- Level main plate of a delivery robot's chassis. Coordinates in mm from the robot's centre; y points rearward.
- Below, M6: pivot frames (±125,−50), columns (±72,±194), rubber stops (±125,−122.5) and (±125,22.5). M5: caster seats round (±125,128), screws 22 × 102 apart.
- Above, M6: uprights (±111,61) and (±88,175), post (0,−190).
- Each column and upright has a 3 mm dowel at +5,+5 from its axis.
- Above, M4 threads wanted: (±191,125), (±128,193), (±87,−0.6), (±177,51.4), (±47,−130), (±35,161).
- Lidar at (0,−130): lead through the middle, screw heads on a 40 mm square, dowels 27 mm ahead and behind.
- Boards, M3, their undersides 10 mm above this plate's underside: 92 × 62 round (0,5); 92 × 72 round (0,94), warm; 60 × 96 round (136,126).
- Cables rise at (±84,48).
- Surrounding wall: 421 × 435 mm inside, bulged sides, round corners.
- Up to 150 N on the post. 1,000 yearly.

This plate is mostly a map of holes, so laser-cut sheet suits it; another hole adds only cutting time. The dowel holes are drilled in a jig to 3.25 mm.

The worst bending comes from the post, 140 mm ahead of the pivot frames. With 150 N there, 21,000 N mm act on a section about 403 mm wide. At 4 mm thickness that is 21,000 / 1,070 = 20 MPa, even without help from the columns. The uprights load the plate little, since each stands within 27 mm of a caster-seat screw.

I choose 5052-H32 aluminium. At 4 mm it takes clinched M4 nuts and M3 standoffs, so the screws of boards and M4 fixings go in from the top with no loose nut below. The standoffs are 10 mm long including the sheet's 4 mm, which leaves 6 mm of air under the boards.

The outline leaves 1 mm to the surrounding wall. Two 26 mm holes take rubber grommets for the cables. Under the warm board, seven slots of 50 × 5 mm let air rise.

The part in CadQuery (millimetres):

```python
"""Middle plate."""

import math
import cadquery as cq

WIDTH, LENGTH = 430, 444
END_R, SIDE_R, CORNER_R = 660, 820, 104
RECESS_Z = 152
CLEAR = {3: 3.4, 4: 4.5, 5: 5.5, 6: 6.6}  # ISO 273 medium
CLINCH_HOLE = {3: 4.2, 4: 5.4, 6: 8.7}
STANDOFF_HOLE = {3: 4.2, 5: 7.1}
SLOT_END = 41
VEE_X = 211
VEE_ANGLE = 30
POST_Y = -190
MIDDLE_T = 4
MIDDLE_Z = RECESS_Z - MIDDLE_T
MIDDLE_INSET = 5.5
COLUMN_X, COLUMN_Y = 72, 194
SIDE_UPRIGHT, REAR_UPRIGHT = (111, 61), (88, 175)
BAR_PIN = (5, 5)


def pair(*spots):
    """Each spot and its mirror image on the other side."""
    return [(side * x, y) for x, y in spots for side in (1, -1)]


def four(x, y):
    return pair((x, -y), (x, y))


def spots(places, offsets):
    """Each offset at each place."""
    return [(px + x, py + y) for px, py in places for x, y in offsets]


def behind_vee(x, depth):
    """The spot that lies so deep behind the V-shaped wall of a moulding on this plate, square to it from x."""
    a = math.radians(VEE_ANGLE)
    return x - depth * math.sin(a), SLOT_END - (VEE_X - x) * math.tan(a) + depth * math.cos(a)


SHELL_LUGS = [(191, 125, 10), (128, 193, 75)]
FLOOR_LUG_X, FLOOR_LUG_L = (100, 190), 26
SHELL_SCREWS = pair(*(lug[:2] for lug in SHELL_LUGS))
FLOOR_SCREWS = pair(*(behind_vee(x, FLOOR_LUG_L) for x in FLOOR_LUG_X))
WHEEL_D = 130
AXLE_Z = WHEEL_D / 2
CASTER_AT = (125, 128)
CASTER_H = 100
SEAT_PITCH = (102, 22)
SEATS = pair(CASTER_AT)
SEAT_HOLES = four(SEAT_PITCH[1] / 2, SEAT_PITCH[0] / 2)
ROCKER_X, PIVOT_Y, ROCK = CASTER_AT[0], -50, 8  # ROCK: the swing about the pivots, in degrees each way, that the rubber stops end
ARM_T = 6
BUFFER_D = 20
BUFFER_L = 30
BUFFER_REACH = (MIDDLE_Z - BUFFER_L - AXLE_Z - (CASTER_H + ARM_T - AXLE_Z) / math.cos(math.radians(ROCK))) / math.tan(math.radians(ROCK)) - BUFFER_D / 2
PIVOTS = pair((ROCKER_X, PIVOT_Y))
BUFFERS = pair(*((ROCKER_X, PIVOT_Y + way * BUFFER_REACH) for way in (-1, 1)))
BOARD_MARGIN = 4
CONTROLLER, CONTROLLER_Y, COMPUTER, COMPUTER_Y = (100, 70), 5, (100, 80), 94
POWER_BOARD, POWER_AT = (104, 68), (136, 126)
LIDAR_Y = -130
LIDAR_PITCH = 40
LIDAR_PIN_Y = 27
LIDAR_EAR = 47
LIDAR_WAY = 16
DOWEL_D = 3
DOWEL_PLAY = 0.25
ANGLE_SCREW = 15
GROMMETS, GROMMET_HOLE = pair((84, 48)), 26
DOCK_Y = 176
DOCK_ANGLE_PITCH = 70


def plan(inset=0.0):
    """The body's outline, so far inside the shell's face."""
    end, side = cq.Vector(0, LENGTH / 2 - END_R), cq.Vector(WIDTH / 2 - SIDE_R, 0)
    a, b, c = END_R - CORNER_R, SIDE_R - CORNER_R, (side - end).Length
    angle = math.atan2(side.y - end.y, side.x - end.x) - math.acos((a * a + c * c - b * b) / (2 * a * c))
    corner = end + cq.Vector(math.cos(angle), math.sin(angle)) * a
    to_p, to_q = ((corner - centre).normalized() for centre in (side, end))
    p, m, q = (corner + way * (CORNER_R - inset) for way in (to_p, (to_p + to_q).normalized(), to_q))
    x, y = WIDTH / 2 - inset, LENGTH / 2 - inset
    return (
        cq.Workplane("XY")
        .moveTo(p.x, -p.y)
        .threePointArc((x, 0), (p.x, p.y))
        .threePointArc((m.x, m.y), (q.x, q.y))
        .threePointArc((0, y), (-q.x, q.y))
        .threePointArc((-m.x, m.y), (-p.x, p.y))
        .threePointArc((-x, 0), (-p.x, -p.y))
        .threePointArc((-m.x, -m.y), (-q.x, -q.y))
        .threePointArc((0, -y), (q.x, -q.y))
        .threePointArc((m.x, -m.y), (p.x, -p.y))
        .close()
    )


def corners(size):
    """A board's four mounting holes."""
    return four(size[0] / 2 - BOARD_MARGIN, size[1] / 2 - BOARD_MARGIN)


LIDAR = (0, LIDAR_Y)
COLUMNS, UPRIGHTS = four(COLUMN_X, COLUMN_Y), pair(SIDE_UPRIGHT, REAR_UPRIGHT)
PILLARS = UPRIGHTS + [(0, POST_Y)]
SEAT_SCREWS = spots(SEATS, SEAT_HOLES)
COLUMN_PINS, UPRIGHT_PINS = (spots(bars, [BAR_PIN]) for bars in (COLUMNS, UPRIGHTS))
DOCK_ANGLE_SCREWS = pair((DOCK_ANGLE_PITCH / 2, DOCK_Y - ANGLE_SCREW))
LIDAR_EARS = spots([LIDAR], pair((LIDAR_EAR, 0)))
LIDAR_HOLES, LIDAR_PINS = four(LIDAR_PITCH / 2, LIDAR_PITCH / 2), [(0, -LIDAR_PIN_Y), (0, LIDAR_PIN_Y)]
STANDOFFS = (
    spots([POWER_AT], corners(POWER_BOARD[::-1]))
    + spots([(0, CONTROLLER_Y)], corners(CONTROLLER))
    + spots([(0, COMPUTER_Y)], corners(COMPUTER))
)
MIDDLE_NUTS = SHELL_SCREWS + FLOOR_SCREWS + LIDAR_EARS + DOCK_ANGLE_SCREWS
MIDDLE_PINS = COLUMN_PINS + UPRIGHT_PINS + spots([LIDAR], LIDAR_PINS)


def make_middle_plate():
    """Stands on the pivot frames and the rear casters, and carries the lidar, the boards, the uprights and the whole body."""
    holes = [(CLEAR[6], COLUMNS + PILLARS + PIVOTS + BUFFERS), (CLEAR[5], SEAT_SCREWS), (GROMMET_HOLE, GROMMETS),
             (8, spots([LIDAR], LIDAR_HOLES)), (LIDAR_WAY + 4, [LIDAR]),
             (CLINCH_HOLE[4], MIDDLE_NUTS), (STANDOFF_HOLE[3], STANDOFFS),
             (DOWEL_D + DOWEL_PLAY, MIDDLE_PINS)]
    plate = plan(MIDDLE_INSET).extrude(MIDDLE_T)
    for d, places in holes:
        plate = plate.faces(">Z").workplane(origin=(0, 0, 0)).pushPoints(places).hole(d)
    return (  # air rises to the warm board
        plate.faces(">Z")
        .workplane(origin=(0, COMPUTER_Y, 0))
        .rarray(11, 1, 7, 1)
        .slot2D(50, 5, 90)
        .cutThruAll()
    )


result = make_middle_plate()
```
